For the fin of a small survey aircraft we need a rudder, 60 a year.

Its hinge leans 20° back from upright. Heights are in mm above the ground.
- The bay in the fin has level ends at 70.8 and 183, and a trough of 5.8 mm radius about the hinge. A small round pad on its floor reaches 71.6 and carries the rudder's weight.
- The fin's trailing edge lies about 37 mm behind the hinge at the bottom and 27 mm at the top.
- The hinge is a 1.5 mm steel wire, held in the fin above and below the bay.
- Two brass bushes, 2.5 mm outside, 1.55 mm bore, 3 mm long, go in the rudder.
- The control horn, 2 mm thick, enters from the right at height 96. Its foot lies 5.5 to 16 mm behind the hinge; a link pulls on it with up to 29 N.
- Travel ±30°, air moment about 0.02 N m.
- Outdoors, down to −20 °C.

With only 110 mm of height, two bearings are enough. I put one at each end, with a bush in each, and leave the length between free of gaps.

The ends are cut level although the hinge leans, so they match the bay. The rudder spans 72 to 181 mm: 0.4 mm above the pad, so it settles on that small face and doesn't rub along the floor, and 2 mm clear at the top.

Its nose has a 5.2 mm radius, 0.6 mm inside the trough, and the chord tapers with the fin. The air asks almost nothing of it, so the walls are 0.9 mm and the part is hollow. Only the bearings and the walls of the horn's slot are thicker. The slot is 2.3 mm wide, to leave room for adhesive round a 2 mm horn.

PA12 powder printing gives this tapered shell without a tool. It stands along its hinge in the machine, and both ends are open behind the bearings to let the powder out.

The model, in CadQuery:

```python
"""Rudder. The origin is on the hinge, 96 mm above the ground; x runs up along the leaning hinge, y forward and square to it, z to the left."""

import math
import cadquery as cq

BOND = 0.15
EDGE = 0.9
WIRE = 1.5
WIRE_HOLE = 1.8
HINGE_BUSH = (2.5, 1.55, 3)
HINGE_SEAT = 2.7
HORN = 2
HORN_FOOT = (-16, -5.5)
RUDDER_Y, RUDDER_Z, RUDDER_LEAN, RUDDER_FOOT, RUDDER_HEAD = -497, 96, 20, 72, 181
RUDDER_ENDS = (-33, 109)
RUDDER_CHORDS = (38, 25)
RUDDER_NOSE = 5.2
RUDDER_BUSHES = [(-25, 1), (90, -1)]


def block(x0, x1, y0, y1, z0, z1):
    return cq.Workplane("XY").box(x1 - x0, y1 - y0, z1 - z0, centered=False).translate((x0, y0, z0))


def barrel(d, x0, x1):
    return cq.Workplane("YZ", origin=(x0, 0, 0)).circle(d / 2).extrude(x1 - x0)


def funnel(d, x0, x1):
    """Leads a hinge wire from the diameter d at x0 into its hole at x1."""
    cone = cq.Solid.makeCone(d / 2, WIRE / 2, abs(x1 - x0), cq.Vector(x0, 0, 0), cq.Vector(x1 - x0, 0, 0))
    return cq.Workplane(obj=cone)


def flap(ends, chords, nose, inset=0.0):
    """A rudder along its hinge X: a round nose and two flat sides."""
    share, r = (nose - inset - EDGE / 2) / (nose - EDGE / 2), nose - inset
    wires = [
        cq.Workplane("YZ", origin=(x, 0, 0))
        .moveTo(0, r)
        .threePointArc((r, 0), (0, -r))
        .lineTo(-chord * share, -EDGE / 2)
        .lineTo(-chord * share, EDGE / 2)
        .close()
        .val()
        for x, chord in zip(ends, chords)
    ]
    return cq.Workplane(obj=cq.Solid.makeLoft(wires, True))


def hinged_flap(ends, chords, nose, bearings, bushes):
    """A hollow flap with a bearing for the wire at each end, and a slot for the horn."""
    room = flap((ends[0] - 1, ends[1] + 1), chords, nose, EDGE)
    for x in bearings:
        room = room.cut(block(x - 9, x + 9, -4.2, 10, -10, 10))
    room = room.cut(block(-2.6, 2.6, HORN_FOOT[0] - 1.5, HORN_FOOT[1] + 1.5, -10, 10))

    part = flap(ends, chords, nose).cut(room)
    for x in bearings:
        for side in (-1, 1):
            part = part.cut(funnel(6.4, x + side * 9.1, x + side * 6.5))
    part = part.cut(block(-HORN / 2 - BOND, HORN / 2 + BOND, HORN_FOOT[0] - BOND, HORN_FOOT[1] + BOND, -10, 0.8))
    part = part.cut(barrel(WIRE_HOLE, ends[0] - 1, ends[1] + 1))
    # The bushes are bonded in them while a wire holds them in line.
    for x, into in bushes:
        part = part.cut(barrel(HINGE_SEAT, x - 2 * into, x + into * HINGE_BUSH[2]))
    return part


bearings = [(z - RUDDER_Z) / math.cos(math.radians(RUDDER_LEAN)) for z in (RUDDER_FOOT, RUDDER_HEAD)]

# level foot and head, turned from the ground into the frame of the hinge
span = (
    block(-20, 20, -600, -400, RUDDER_FOOT, RUDDER_HEAD)
    .translate((0, -RUDDER_Y, -RUDDER_Z))
    .rotate((0, 0, 0), (1, 0, 0), -RUDDER_LEAN)
    .rotate((0, 0, 0), (0, 1, 0), 90)
)

result = hinged_flap(RUDDER_ENDS, RUDDER_CHORDS, RUDDER_NOSE, bearings, RUDDER_BUSHES).intersect(span)
```
